A 234 kg benchtop laboratory machine stands on four feet set inboard of its corner posts. The front base rail joins the two front posts at the bottom and passes their load to the rails that hold the feet.

Datum: x from the machine's middle, y back from the frame's front face, z up from the frame's underside.

- The posts' inner faces are at x = ±658; the posts are 40 mm wide in x.
- Three rails, 40 x 40 mm, butt on it from behind at y = 40, z 0 to 40, centred on x = 0 and ±560. The outer two carry the feet.
- The front cover's lip lies flat against the underside, held by M4 screws at x = ±200 and ±600, y = 26.
- The next rail above starts at z = 89.
- On an uneven bench two diagonal feet carry everything: 234 x 9.81 / 2 = 1150 N at one corner.
- Permanent joints to posts and rails; 150 a year.

Because the feet stand inboard, this rail is bent at each end. The post's load acts down its middle, at x = 658 + 20 = 678. That is 678 - 560 = 118 mm from the foot rail's centre, so the moment is 1150 N x 118 mm = 136 N m. A 40 x 40 x 4 mm box tube has a section modulus of about 5.8 cm³, which gives 23 MPa. Mild steel carries that easily and welds to the posts and foot rails.

The tube is sawn to 1316 mm, the distance between the posts. Its 40 mm height matches the rails that butt on it, so their whole ends can be welded and the undersides lie in one plane.

The 4 mm wall also serves the cover: an M4 screw gets 4/0.7 = 5.7 turns directly in the steel. The four threads go through the lower wall only. They are made in a jig, and the rail is powder coated with the frame.

The part in OpenSCAD (millimetres):

```openscad
// Front base rail. The origin is the tube's centre: 20 mm behind the frame's front face and 20 mm above its underside.

$fn = 96;

WIDTH = 1420;
PANE_T = 5;
SURROUND_T = 12;
HALF = WIDTH / 2;
TUBE = 40;
TUBE_WALL = 4;
TUBE_R = 6;
FRAME_X = HALF - SURROUND_T;
INNER_X = FRAME_X - TUBE;

// The fascia's screws start a pane's thickness below the rail.
FASCIA_SCREWS = [for (x = [-600, -200, 200, 600]) [x, 6, -TUBE / 2 - PANE_T]];

// Holes up from each place.
module holes(places, d, depth) {
    for (place = places)
        translate(place)
            cylinder(d = d, h = depth);
}

module patch(w, h, radius) {
    offset(r = radius)
        square([w - 2 * radius, h - 2 * radius], center = true);
}

// Square-cornered ends, rounded long edges, along x.
module box_tube(w, h, length, wall = TUBE_WALL, radius = TUBE_R) {
    rotate([90, 0, 90])
        linear_extrude(length, center = true)
            difference() {
                patch(w, h, radius);
                patch(w - 2 * wall, h - 2 * wall, max(radius - wall, 0));
            }
}

difference() {
    box_tube(TUBE, TUBE, 2 * INNER_X);
    holes(FASCIA_SCREWS, 4, 10);
}
```
